Five power semiconductors are screwed to one aluminium heat sink in a mains power supply. Their backs may be live, so they need insulation from the sink that still lets 32 W through; the hottest gives off 10 W.

Measure x along the sink from its front end and z up from the circuit board, in millimetres. The sink's face runs from x 0 to 88 and z 3 to 25.9. The M3 screws are at z 19.5 and x 11.2, 32, 47, 61.8 and 79.3. Together the devices cover x 0.2 to 87.3 and z 4.7 to 25.7. Insulation must reach at least 2.5 past them on every side. The board is at z 0, and the cover's lining comes down to z 28.6. In front of the sink stands a ring choke, 22 mm high; its side is at x -1.5 and crosses the plane of the sink's face. The screws press hard, and the sink may reach 105 °C. We build 100,000 supplies a year.

Five separate pads would have to be placed one by one and would leave gaps between the devices. One sheet behind all five goes on in a single step.

It is heat-conducting silicone on glass cloth, 0.25 mm thick. The silicone fills the small gaps between the faces, and the cloth bears the screws' pressure. A device of 15.9 x 21 mm that loses 6 W warms by about 3 K across it, taking 1.5 W/mK for the material.

The sheet measures 93 x 28 mm. It reaches 2.5 mm past both ends of the sink and at least 2.6 mm past the devices, and stays 0.3 mm clear of both board and lining. Five 3.2 mm holes let the M3 screws through. It is die-cut, with 1 mm corner radii.

With the choke's side at x -1.5, the sheet's front end would run 1 mm into it. Cut back to the choke's side, the sheet would reach only 1.7 mm past the first device, so it keeps its length, and the board's designer is asked to move the choke and its holes 2 mm forward. That puts the choke's side at x -3.5, 1 mm clear of the sheet, and leaves 3.2 mm between the choke and the fan in front of it.

CAD program (CadQuery, mm):

```python
"""Insulating pad, drawn flat: the sink's front end lies at x = 78, and y is the height above the board."""

import cadquery as cq

BOARD_HOLE = 3.2
SINK_X = 78
SINK_L = 88
DEVICE_SCREW_Z = 19.5  # the shoulders of a TO-247's leads stay above the board
INSULATOR_T, INSULATOR_OVER, INSULATOR_ZS = 0.25, 2.5, (0.3, 28.3)  # it reaches 2.5 past both ends of the sink
BRIDGE_LEADS = [(x, 2, 1.2) for x in (7.62, 2.54, -2.54, -7.62)]
SWITCH_LEADS = [(x, 2.6, 1.2) for x in (5.45, 0, -5.45)]
DIODE_LEADS = [(x, 2.6, 0.9) for x in (2.54, -2.54)]
DEVICES = {"D1": (89.2, 4, BRIDGE_LEADS), "Q1": (110, 5, SWITCH_LEADS), "D2": (125, 4.6, DIODE_LEADS),  # screwed to the sink: x, thickness, leads
           "Q2": (139.8, 5, SWITCH_LEADS), "Q3": (157.3, 5, SWITCH_LEADS)}


def make_film(thickness, outline, holes=(), hole_d=0):
    """A die-cut piece; its outline is a list of corners, or x0, x1, y0, y1."""
    if not isinstance(outline, list):
        x0, x1, y0, y1 = outline
        outline = [(x0, y0), (x1, y0), (x1, y1), (x0, y1)]
    film = cq.Workplane("XY").polyline(outline).close().extrude(thickness).edges("|Z").fillet(1)
    if holes:
        film = film.cut(cq.Workplane("XY").pushPoints(holes).circle(hole_d / 2).extrude(thickness))
    return film


DEVICE_XS = [x for x, _, _ in DEVICES.values()]

outline = (SINK_X - INSULATOR_OVER, SINK_X + SINK_L + INSULATOR_OVER, *INSULATOR_ZS)

result = make_film(INSULATOR_T, outline, [(x, DEVICE_SCREW_Z) for x in DEVICE_XS], BOARD_HOLE)
```
